The user sets the jaw opening of a pair of locking pliers by turning this screw in the end of the handle. Distances run forward from the rear face of the handle's threaded sleeve.

- Sleeve: M10 × 1.5, 14 mm long. All of its thread should stay engaged over the range.
- The front tip is the thrust face for a hardened, rounded link tail 6 mm thick. It must reach every position from 18.6 to 44.2 mm, and about 1 mm more for preload.
- Thrust: up to 8.0 kN. The setting must not creep.
- Turned by bare, oily fingers, behind a grip 24 mm wide that ends 1 mm behind the sleeve.
- Used outdoors as well; 200,000 a year.

The thread is given, and its lead angle of 3° keeps the setting under thrust. What remains is the length, the head and the tip.

With the tip 45.2 mm forward, a 57.5 mm shank still leaves the knob about 12 mm behind the sleeve, so fingers reach it at the tightest setting. The knob is 16.5 mm across and 7.5 mm long, narrower than the grip, with 1 mm rounded edges. Its rim takes a knurl against oily fingers.

At this number a turned screw would waste most of its bar, so it is cold headed from 23MnB4, with rolled thread and knurl. Before rolling, the shank is about 9 mm thick, and the knob holds as much metal as 25 mm of it, about 2.8 diameters. That would buckle in a single blow, so the knob is headed in two, the first gathering the metal into a cone.

The screw is hardened and nickel plated. The tip is flat with a 1 mm chamfer: the chamfer starts the thread, and the flat leaves an 8 mm face for the link's tail.

The part in OpenSCAD (millimetres):

```openscad
/* Adjusting screw. The front tip is at z = 0, and z runs back to the knob. */

$fn = 96;

THREAD_D = 10;
SCREW_L = 57.5;
KNOB_D = 16.5;
KNOB_L = 7.5;
KNOB_R = 1;
CHAMFER = 1;
eps = 0.01;

module screw() {
    // runs into the knob by eps
    rotate_extrude()
        polygon([
            [0, 0],
            [THREAD_D / 2 - CHAMFER, 0],
            [THREAD_D / 2, CHAMFER],
            [THREAD_D / 2, SCREW_L + eps],
            [0, SCREW_L + eps]
        ]);
}

// the knob; its rim is diamond knurled
module knob() {
    translate([0, 0, SCREW_L])
        rotate_extrude()
            intersection() {
                offset(r = KNOB_R) offset(delta = -KNOB_R)
                    translate([-KNOB_D / 2, 0])
                        square([KNOB_D, KNOB_L]);
                translate([0, -eps])
                    square([KNOB_D, KNOB_L + 2 * eps]);
            }
}

union() {
    screw();
    knob();
}
```
